On a gearbox's intermediate shaft, something must hold a bevel wheel at its distance from the bearing beside it. Measured along the shaft from the gearbox's middle, the wheel's back face lies at 35 mm and the inner ring of the taper bearing begins at 47.25 mm.

The shaft between them is a ground 20 mm journal. The wheel's bore is 25 mm with a 0.8 mm chamfer, so its flat face begins at 26.6 mm diameter. A keyway 8 mm wide cuts through that face on one side, out to 15.8 mm from the axis. The bearing is pressed on afterwards and pushes the piece home.

It turns with the shaft at 1896 rpm, in oil. In a jam the gears' thrust through it is about 5 kN. The length decides where the wheel sits. One goes in each drive, 400 a year.

The piece only carries thrust between two faces, so a plain ring turned from C45 bar does the job. Its length is the gap itself: 47.25 − 35 = 12.25 mm.

The outside is 30 mm, because the wheel offers a flat face only beyond 26.6. With 0.4 mm chamfers, the contact runs from 26.6 to 29.2 mm, an area of π / 4 × (29.2² − 26.6²) = 114 mm². The wheel's keyway takes 8 × 1.3 = 10 mm² of it and leaves 104 mm². At 5 kN that is 48 MPa, low for this steel.

The bore is 20.2 mm. It slides over the ground journal by hand without marking it, yet stays nearly central. All four edges are chamfered alike, so the ring can go on either way round.

CAD program (FreeCAD, mm):

```python
"""Intermediate spacer. z runs along the shaft from the wheel's back face, which lies 35 mm from the gearbox's middle."""

import FreeCAD as App
import Part
from FreeCAD import Vector

LEAD = 0.8  # lead-in chamfer
LAY_BEARING = (20, 47, 15.25, 14, 12)
LAY_BEARING_Y = 47.25
LAY_COLLAR_D = 31
BEVEL_WHEEL_Y = (9, 35)


def turned(profile):
    """The solid of an outline of (radius, z) points, revolved about z."""
    points = [Vector(r, 0, z) for r, z in profile]
    face = Part.Face(Part.makePolygon(points + points[:1]))
    return face.revolve(Vector(0, 0, 0), Vector(0, 0, 1), 360)


def sleeve_profile(bore, outside, z0, z1, edge=LEAD, lead=LEAD):
    """A ring with its four edges chamfered, as (outside, inside), both rising."""
    r, s = bore / 2, outside / 2
    return [(s - edge, z0), (s, z0 + edge), (s, z1 - edge), (s - edge, z1)], [(r + lead, z0), (r, z0 + lead), (r, z1 - lead), (r + lead, z1)]


def hollow(outside, inside):
    return turned(outside + inside[::-1])


def lay_spacer_profile():
    return sleeve_profile(LAY_BEARING[0] + 0.2, LAY_COLLAR_D - 1, 0, LAY_BEARING_Y - BEVEL_WHEEL_Y[1], 0.4, 0.4)


result = hollow(*lay_spacer_profile())
Part.show(result)
```
